- Holds a cable gland in an enclosure wall from the inside, and squeezes the gasket on the outside.
- Mates with a PG16 thread to DIN 40430: 22.5 mm outside, 1.411 mm pitch, 80° flanks.
- Measured from the thread's free end, full thread runs from 1.3 to 8.4 mm.
- The wall's inner face lies 8.2 mm from that end on a 1 mm wall and 6.2 mm on a 3 mm wall. The hole is 22.8 mm.
- Fitters use a 30 mm spanner.
- Load along the thread: about 400 N from the gasket (estimate) plus 100 N of cable pull.
- -40 to +100 °C.
- No machining after moulding; 200,000 a year.

The thickest wall sets the height. With 6.2 mm of entry left, a 5.8 mm nut stays 0.4 mm inside the thread's end. About 4.6 mm of full thread is then engaged, a little over three turns. Shear there is roughly 500 / (π x 21.8 x 4.6 / 2) = 3 MPa, which is light work for PA6.

The hexagon is 30 mm across flats for the spanner, and its corners are blunted to 33.4 mm. The lead-in opens the bore to 23.1 mm at the bearing face, just wider than the 22.8 mm hole, so the nut bears on a band at least 3.45 mm wide.

The nut is injection moulded, with a core that unscrews from the thread, so nothing is cut afterwards. The mould parts at the bearing face; the flats are drafted 0.5° and narrow away from it. The corners are bevelled at the free end, and both ends of the bore have a 0.3 mm lead-in to help start the thread.

The model, in CadQuery:

```python
"""Locknut. Z = 0 is the nut's free end, 0.4 (3 mm wall) to 2.4 mm (1 mm wall) in from the thread's; the top bears on the wall."""

from math import cos, pi, radians, tan
import cadquery as cq

DRAFT, LEAD_IN = 0.5, 0.3
PG_D = 22.5
LOCKNUT_FLATS, LOCKNUT_CORNERS, LOCKNUT_H, LOCKNUT_DROP = 30, 33.4, 5.8, 0.9


def taper(height, angle=DRAFT):
    return height * tan(radians(angle))


# A ring of flats, widest at the top, with blunted corners that are bevelled below
flats = (
    cq.Workplane(cq.Plane(origin=(0, 0, LOCKNUT_H), xDir=(1, 0, 0), normal=(0, 0, -1)))
    .polygon(6, LOCKNUT_FLATS / cos(pi / 6))
    .extrude(LOCKNUT_H, taper=DRAFT)
)

locknut = (
    cq.Workplane("XZ")
    .polyline([
        (0, 0),
        (LOCKNUT_FLATS / 2 + 0.1, 0),
        (LOCKNUT_CORNERS / 2 - taper(LOCKNUT_H), LOCKNUT_DROP),
        (LOCKNUT_CORNERS / 2, LOCKNUT_H),
        (0, LOCKNUT_H),
    ])
    .close()
    .revolve(360, (0, 0), (0, 1))
    .intersect(flats)
    .faces(">Z")
    .workplane(origin=(0, 0, LOCKNUT_H))
    .hole(PG_D)  # PG16 to DIN 40430
    .edges("%CIRCLE")
    .edges(cq.selectors.RadiusNthSelector(0))
    .chamfer(LEAD_IN)
)

result = locknut
```
